The housing of a tilting camera, hung between two arms. Origin: where tilt axis (x) and lens axis (z) cross.
- Arms' inner faces: x = ±17.1 mm. Everything else stays outside a radius about x of 15.4 mm out to x = ±10 mm, and 14.7 mm at x = ±13.4 mm.
- Motor rotor at +x: 14.025 mm outside, from x = 7.6 mm, pressed in, with a 14.4 mm rim from x = 13.9 to 14.4 mm. The motor's fixed flange, 13.2 mm across, reaches in from the arm to x = 14.7 mm.
- Bearing at -x: 8 mm outside, x = -12.5 to -15 mm, with a 9.2 x 0.6 mm flange at its outer end.
- Camera board: 14.4 x 19.8 mm, front face at z = -5.4 mm, inserted from behind. M1.6 screws at (0, ±7.9); 1.05 mm locating holes at (-2.2, 8.6) and (2.2, -8.6). The lens holder on its front is 11 mm square up to z = -2.2 mm, with 3.4 mm wide lugs round (4.6, 6.9) and (-4.6, -6.9), then 10.4 mm round up to z = 3.1 mm.
- Lens trim: 13 mm rim, 10.4 mm spigot, rim seated at z = 9.4 mm.
- Rear cover: M1.6 screws at (±9.5, ±9.2).
- A fixed 1.5 mm pin reaches x = -15.4 mm, at y = -5.0, z = -2.9 mm with the lens straight down. It must stop the head, 5.8 mm off the axis, just beyond -25 and +140 degrees (+ toward -y).
- 3 g; 6 mN m; 20,000 a year.

Two round seats in line, thin walls and 20,000 a year point to a die casting in A380 aluminium, bored afterwards. The body is 26.8 x 22.8 mm at its open back, with 1.1 mm side walls and a 1.4 mm face. Its outside has 1.1 degrees of draft and its inside 2.

Round shoulders of 8.1 mm radius reach x = ±16.4 mm and leave 0.7 mm to each arm. On the motor side the wall is thickened inward to x = 10.2 mm, so the 14.0 mm bore grips the rotor over 3.7 mm. The other seat is 8.02 mm for a bonded bearing, and a faced step at x = -14.4 mm takes its flange.

The stop is an arc slot cast in the idle shoulder, 2.1 mm wide and 1.6 mm deep. The pin enters it by 1 mm and meets its ends about 7 degrees beyond the travel.

Two bosses inside carry the camera board, each with a 1 mm peg that locates it before the screws go in. Four corner bosses are tapped for the cover.

CAD program (CadQuery, mm):

```python
"""Head shell."""

import math
import cadquery as cq

TRAVEL = 115
RESERVE = 25  # beyond each end of that, to make up for the vehicle's own pitch
OVERTRAVEL = 4  # to the centres of the stop slot's ends; the pin's play in it adds 3 more
DRAFT_IN = 3
DRAFT_LONG = 1
CAST_R = 0.5  # inside corners
THREAD = 1.6
TAP_DRILL = 1.25
TAP_DEEP = 3.3
DRILL_DEEP = 3.9
BOSS_D = 3.4
PEG_D = 1
PEG_H = 0.7
EDGE_BREAK = 0.35
STOP_R, STOP_ANGLE = 5.8, 120
HEAD = (26.8, 22.8, 4.9)  # length, width and corner radius at the rear rim
FACE_Z, REAR_Z = 9.8, -8.4
HEAD_DRAFT = 1.1
FACE_EDGE = 0.7
FACE_WALL = 1.4
HEAD_WALL, HEAD_ROOM_R = 1.1, 1.2
HEAD_IN_DRAFT = 2
SHOULDER_R, SHOULDER_X, SHOULDER_BLEND = 8.1, 16.4, 0.8
SEAT_WALL_X = 10.2  # the thick wall that holds the rotor cup
LID_SCREW = (9.5, 9.2)
SLOT_W, SLOT_DEEP = 2.1, 1.6
BEZEL_D = 13
BEZEL_SINK = 0.4
FACE_HOLE_D, BEZEL_PLAY = 10.6, 0.2
SENSOR_SCREW_Y, SENSOR_PEG = 7.9, (-2.2, 8.6)
SENSOR_BOSS_W, SENSOR_BOSS_R = 5.6, 2.1  # at its root
SENSOR_BOARD_Z, SENSOR_BOARD_T = -6.2, 0.8
CUP_D = 14
CUP_X = 7.6
CUP_END = 14.4
CUP_RIM = 0.5
CUP_ROOM_D = 14.5
BEARING_BOND = 0.02
LEAD_IN = 0.3
IDLE_BEARING = (5, 8, 2.5)
IDLE_ROOM_D, SPOT_FACE_D, SPOT_FACE_X = 10, 9.6, 14.4
SIDES = (1, -1)


def tan(degrees):
    return math.tan(math.radians(degrees))


def polar(radius, degrees):
    return (radius * math.cos(math.radians(degrees)), radius * math.sin(math.radians(degrees)))


def four(x, y):
    """A place and its mirror images in the other three quarters."""
    return [(x, y), (-x, y), (-x, -y), (x, -y)]


def facing_down(z, x=0, y=0):
    return cq.Plane((x, y, z), (1, 0, 0), (0, 0, -1))


def across(x, side=1, inward=False):
    """The plane square to the tilt axis, x from the middle on that side, with its y upward."""
    way = -side if inward else side
    return cq.Plane((side * x, 0, 0), (0, way, 0), (way, 0, 0))


def drafted(plane, length, width, corner, depth, angle):
    """A prism with rounded corners, which narrows along the plane's normal."""
    outline = cq.Sketch().rect(length, width).vertices().fillet(corner)
    return cq.Workplane(plane).placeSketch(outline).extrude(depth, taper=angle)


def pin(plane, diameter, depth, angle):
    """A round boss or cored hole, which narrows along the plane's normal."""
    cone = cq.Solid.makeCone(diameter / 2, diameter / 2 - depth * tan(angle), depth)
    return cone.moved(plane.location)


def turned(*corners):
    """A solid of revolution about z, from the corners (diameter, z) of its section."""
    return (
        cq.Workplane("XZ")
        .polyline([(d / 2, z) for d, z in corners])
        .close()
        .revolve(360, (0, 0), (0, 1))
    )


def tapped_hole(place):
    """A blind M1.6 hole, upward from the place."""
    tip = TAP_DRILL / 2 / tan(59)
    return turned(
        (0, 0), (THREAD, 0), (THREAD, TAP_DEEP), (TAP_DRILL, TAP_DEEP),
        (TAP_DRILL, DRILL_DEEP), (0, DRILL_DEEP + tip),
    ).translate(place)


def peg(place):
    """A locating peg that hangs under the place, with a lead-in."""
    return turned(
        (0, 0), (PEG_D, 0), (PEG_D - 0.03, LEAD_IN - PEG_H), (PEG_D - LEAD_IN, -PEG_H), (0, -PEG_H)
    ).translate(place)


SENSOR_BOARD_TOP = SENSOR_BOARD_Z + SENSOR_BOARD_T
SENSOR_SCREWS = [(0, side * SENSOR_SCREW_Y) for side in SIDES]
SENSOR_PEGS = [(side * SENSOR_PEG[0], side * SENSOR_PEG[1]) for side in SIDES]
IDLE_SEAT_D = IDLE_BEARING[1] + BEARING_BOND
HEAD_ROOM_X, HEAD_ROOM_Y = HEAD[0] / 2 - HEAD_WALL, HEAD[1] / 2 - HEAD_WALL


def head_room():
    """The inside of the head, round the lid's corner bosses and the two bosses of the sensor board, each with a peg that locates the board."""
    ceiling, corner = FACE_Z - FACE_WALL, BOSS_D / 2 - 0.1
    lid_x, lid_y = LID_SCREW
    in_x, in_y = lid_x - corner, lid_y - corner
    room = (
        cq.Workplane("XY", origin=(0, 0, REAR_Z))
        .moveTo(SEAT_WALL_X, -in_y)
        .lineTo(SEAT_WALL_X, in_y)
        .lineTo(lid_x, in_y)
        .tangentArcPoint((in_x, lid_y), relative=False)
        .lineTo(in_x, HEAD_ROOM_Y)
        .lineTo(-in_x, HEAD_ROOM_Y)
        .lineTo(-in_x, lid_y)
        .tangentArcPoint((-lid_x, in_y), relative=False)
        .lineTo(-HEAD_ROOM_X, in_y)
        .lineTo(-HEAD_ROOM_X, -in_y)
        .lineTo(-lid_x, -in_y)
        .tangentArcPoint((-in_x, -lid_y), relative=False)
        .lineTo(-in_x, -HEAD_ROOM_Y)
        .lineTo(in_x, -HEAD_ROOM_Y)
        .lineTo(in_x, -lid_y)
        .tangentArcPoint((lid_x, -in_y), relative=False)
        .close()
        .offset2D(-HEAD_ROOM_R)
        .offset2D(HEAD_ROOM_R)
        .extrude(ceiling - REAR_Z, taper=HEAD_IN_DRAFT)
    )
    boss = drafted(
        facing_down(ceiling, SENSOR_BOSS_R - SENSOR_BOSS_W / 2, SENSOR_SCREW_Y - SENSOR_BOSS_R + 4),
        SENSOR_BOSS_W, 8, SENSOR_BOSS_R, ceiling - SENSOR_BOARD_TOP, HEAD_IN_DRAFT,
    )
    for angle in (0, 180):
        room = room.cut(boss.rotate((0, 0, 0), (0, 0, 1), angle))
    room = room.faces(">Z").edges().fillet(CAST_R)
    for x, y in SENSOR_PEGS:
        room = room.cut(peg((x, y, SENSOR_BOARD_TOP)))
    return room


def head_cores():
    """The cored holes of the head: lens, motor side and idle side."""
    face = pin(facing_down(FACE_Z - BEZEL_SINK), FACE_HOLE_D + 0.1, FACE_WALL - BEZEL_SINK, DRAFT_IN)
    motor = pin(across(SHOULDER_X, 1, inward=True), CUP_D - 0.4, SHOULDER_X - SEAT_WALL_X + 0.9, HEAD_IN_DRAFT)
    idle = pin(across(SHOULDER_X, -1, inward=True), IDLE_SEAT_D - 0.3, SHOULDER_X - HEAD_ROOM_X + 0.9, HEAD_IN_DRAFT)
    return face, motor, idle


def stop_slot():
    """The stop pin runs in it, round the room for the idle bearing's flange."""
    beyond = RESERVE + OVERTRAVEL
    high = 90 + STOP_ANGLE + beyond
    low = high - TRAVEL - 2 * beyond
    end_r, room_r = SLOT_W / 2, IDLE_ROOM_D / 2
    outer_r = STOP_R + end_r
    # the inside corners between the slot's ends and the round room have their centres at this radius and angle from the ends
    blend_r = room_r + CAST_R
    swing = math.degrees(math.acos((STOP_R**2 + blend_r**2 - (end_r + CAST_R) ** 2) / (2 * STOP_R * blend_r)))

    def end_point(end, blend):
        (ex, ey), (bx, by) = polar(STOP_R, end), polar(blend_r, blend)
        part = end_r / (end_r + CAST_R)
        return (ex + part * (bx - ex), ey + part * (by - ey))

    return (
        cq.Workplane("YZ", origin=(-SHOULDER_X, 0, 0))
        .moveTo(*polar(outer_r, low))
        .threePointArc(polar(outer_r, (low + high) / 2), polar(outer_r, high))
        .tangentArcPoint(end_point(high, high + swing), relative=False)
        .tangentArcPoint(polar(room_r, high + swing), relative=False)
        .tangentArcPoint(polar(room_r, low - swing), relative=False)
        .tangentArcPoint(end_point(low, low - swing), relative=False)
        .tangentArcPoint(polar(outer_r, low), relative=False)
        .close()
        .extrude(SLOT_DEEP, taper=DRAFT_IN)
    )


def at_shoulder_root(edge):
    points = (edge.startPoint(), edge.positionAt(0.5), edge.endPoint())
    return all(abs(math.hypot(p.y, p.z) - SHOULDER_R) < 0.2 and abs(p.x) < SHOULDER_X - 1 for p in points)


def head_casting():
    root = HEAD[0] / 2 - HEAD[2]
    lead = 2 * SHOULDER_BLEND  # the body starts behind the rim, so that the shoulders' blends run out there
    out = lead * tan(HEAD_DRAFT)
    head = drafted(
        cq.Plane((0, 0, REAR_Z - lead), (1, 0, 0), (0, 0, 1)),
        HEAD[0] + 2 * out, HEAD[1] + 2 * out, HEAD[2] + out, FACE_Z - REAR_Z + lead, HEAD_DRAFT,
    )
    head = head.faces(">Z").edges().chamfer(FACE_EDGE)
    for side in SIDES:
        head = head.union(
            pin(across(root, side), 2 * (SHOULDER_R + (SHOULDER_X - root) * tan(DRAFT_LONG)), SHOULDER_X - root, DRAFT_LONG)
        )
    head = head.edges().filter(at_shoulder_root).fillet(SHOULDER_BLEND)
    head = head.faces("<X or >X").edges().chamfer(EDGE_BREAK)
    head = head.cut(cq.Workplane("XY", origin=(0, 0, REAR_Z)).rect(50, 50).extrude(-5))
    head = head.cut(head_room())
    for core in head_cores():
        head = head.cut(core)
    head = head.cut(pin(facing_down(FACE_Z), BEZEL_D + 2 * BEZEL_PLAY, BEZEL_SINK, 2 * DRAFT_IN))
    return head.cut(stop_slot())


head, rim = head_casting(), CUP_END - CUP_RIM
cup_seat = turned(
    (0, CUP_X), (CUP_D, CUP_X), (CUP_D, rim), (CUP_ROOM_D, rim), (CUP_ROOM_D, SHOULDER_X), (0, SHOULDER_X)
).rotate((0, 0, 0), (0, 1, 0), 90)
idle_seat = turned(
    (0, 0), (IDLE_SEAT_D, 0), (IDLE_SEAT_D, SPOT_FACE_X - LEAD_IN), (IDLE_SEAT_D + 2 * LEAD_IN, SPOT_FACE_X),
    (SPOT_FACE_D, SPOT_FACE_X), (SPOT_FACE_D, SHOULDER_X), (0, SHOULDER_X),
).rotate((0, 0, 0), (0, 1, 0), -90)
head = head.cut(cup_seat).cut(idle_seat)
for x, y in four(*LID_SCREW):
    head = head.cut(tapped_hole((x, y, REAR_Z)))
for x, y in SENSOR_SCREWS:
    head = head.cut(tapped_hole((x, y, SENSOR_BOARD_TOP)))

result = head
```
